In a drill's slideway, five adjusting screws press a soft brass guide strip against the moving slide, and this piece goes between screws and strip so that the screws don't bear on the brass. It lies in a channel 10 mm wide, where 2 mm is free between wall and strip; the M5 screws stand at 44 mm pitch, 4 mm from the channel's front edge, and their 3.5 mm dog points, 2.5 mm long, must still reach at least 0.8 mm into holes in the strip, which is 194 mm long. Feed thrust can push about 1 kN sideways at the lower end, and 3,000 sets a year are needed.

What matters is thickness. At 1.5 mm the piece drops into the 2 mm gap with 0.5 mm to spare, and the 2.5 mm dog points still enter the brass by 1 mm, which holds both strips lengthwise.

Each screw bears on the ring between its 5 mm body and the 3.8 mm hole, 8.3 mm². If one screw took the whole 1 kN, that would be 120 N/mm², which DC01 steel sheet can carry and spread over the brass.

The blank is cut from flat sheet in one operation, holes included. It is 194 mm long to back the whole strip, and 9.4 mm wide, so it lies loose in the 10 mm channel. The holes sit off centre because the screws do; the narrower edge keeps 1.9 mm of metal. A thin black finish leaves the thickness alone.

CAD program (CadQuery, mm):

```python
"""Backing gib."""

import cadquery as cq

GIB_L = 194
GIB_PITCH = 44
BACKING_T = 1.5
DOG_D = 3.5
GIB_SCREWS = [GIB_PITCH * i for i in range(-2, 3)]

BACKING_W = (-3.8, 5.6)  # its edges, from the screws

result = (
    cq.Workplane("XY")
    .center(0, (BACKING_W[0] + BACKING_W[1]) / 2)
    .rect(GIB_L, BACKING_W[1] - BACKING_W[0])
    .extrude(BACKING_T)
    .edges("|Z")
    .fillet(1)
    .cut(
        cq.Workplane("XY")
        .pushPoints([(z, 0) for z in GIB_SCREWS])
        .circle(DOG_D / 2 + 0.15)
        .extrude(BACKING_T)
    )
)
```
